Two long fasteners hold the underwater housing of a trolling motor together: a rear cap, a tube and a nose. Design the fastener; 60,000 are needed each year.

Distances run forward from the outer face of the rear cap's floor. A sealing washer 1 mm thick and 10 mm across lies on that face. The floor is 4 mm thick with a 5.4 mm hole. The nose has an M5 thread from 214 to 225.5 mm. On the way the fastener passes between plastic ribs 5.4 mm apart. Its axis is 35.5 mm from the motor's, inside a tube bored to 76.9 mm.

The head stands in a recess whose wall is 6.7 mm from the fastener's axis, and a driver must reach it from behind. The propeller's 200 N pushes the nose away from the tube. The head is always wet with fresh water.

Thrust tries to part the joint with 100 N at each bolt, only 7 MPa on the 14.2 mm² stress area of an M5 thread. Size is therefore a matter of room. A 5 mm shank reaches 38 mm from the motor's axis and leaves 0.45 mm to the tube's bore, so nothing thicker fits well.

Under the head it is 225 mm long. With the washer its tip comes to 224 mm, which gives 10 mm of thread in the nose and stops 1.5 mm before the thread ends. Only the last 20 mm are threaded. The rest is plain and slides through the ribs without scraping them.

The head is a hexagon 8 mm across flats and 3.5 mm high, small enough for a thin socket in the recess.

The head lives in water, so the bolt is stainless 304. It is cold headed from wire, the hexagon is trimmed and the thread rolled. Turning a bolt this long and slender would waste time and metal.

The model, in CadQuery:

```python
"""Through bolt.

z = 0 is the head's underside, 1 mm behind the outer face of the cap's floor; forward is -z.
"""

import math
import cadquery as cq

BOLT_D = 5
BOLT_L = 225
BOLT_FLATS = 8
BOLT_HEAD = 3.5

bolt = (
    cq.Workplane("XY")
    .polygon(6, BOLT_FLATS / math.cos(math.radians(30)))
    .extrude(BOLT_HEAD)
    .union(cq.Workplane("XY").circle(BOLT_D / 2).extrude(-BOLT_L))  # M5 at the tip
)

result = bolt
```
